Filtered air in a disk drive rises from a moulded air box into a cast housing above it. Seal the joint between the two ports.

- Both ports are 44 mm in diameter, on one vertical axis, which is the datum.
- The casting's underside is level. Its flat ends 31 mm from the axis at the nearest point.
- The box's top slopes by 1°. The gap is 4.0 mm on the axis, smaller toward the front and larger toward the rear. The box ends 37 mm behind the axis.
- The box is slid in from the front 2.5 mm low, then lifted into place; the seal must survive this.
- Pressure is a few hundred pascals at most. No particles may be shed into the air.
- 10 to 40 °C; 3,000 a year.

The gap is a wedge, so the seal has to take up a changing height at a low force. A hard flat gasket would touch only at the front. I use soft closed-cell EPDM foam, die cut as a ring and glued to the casting.

The bore is 44 mm, flush with the ports. The outside is 68 mm, a ring 12 mm wide. At the nearest edge of the casting's flat, 9 mm of that width still seals, and the ring ends 3 mm inside the rear of the box.

Thickness comes from the wedge. The gap runs from 3.4 mm at the ring's front edge to 4.6 mm at its rear. Foam 6 mm thick is squeezed by 43% and 23% there, so it presses all round. With the box 2.5 mm low the front gap is 5.9 mm, so the box barely brushes the foam as it slides in.

The part in CadQuery (millimetres):

```python
"""Port gasket."""

import cadquery as cq

AIR_PORT_D = 44
PORT_GASKET = 6

bore = AIR_PORT_D
outside = AIR_PORT_D + 24
length = PORT_GASKET

result = cq.Workplane("XY").circle(outside / 2).circle(bore / 2).extrude(length)
```
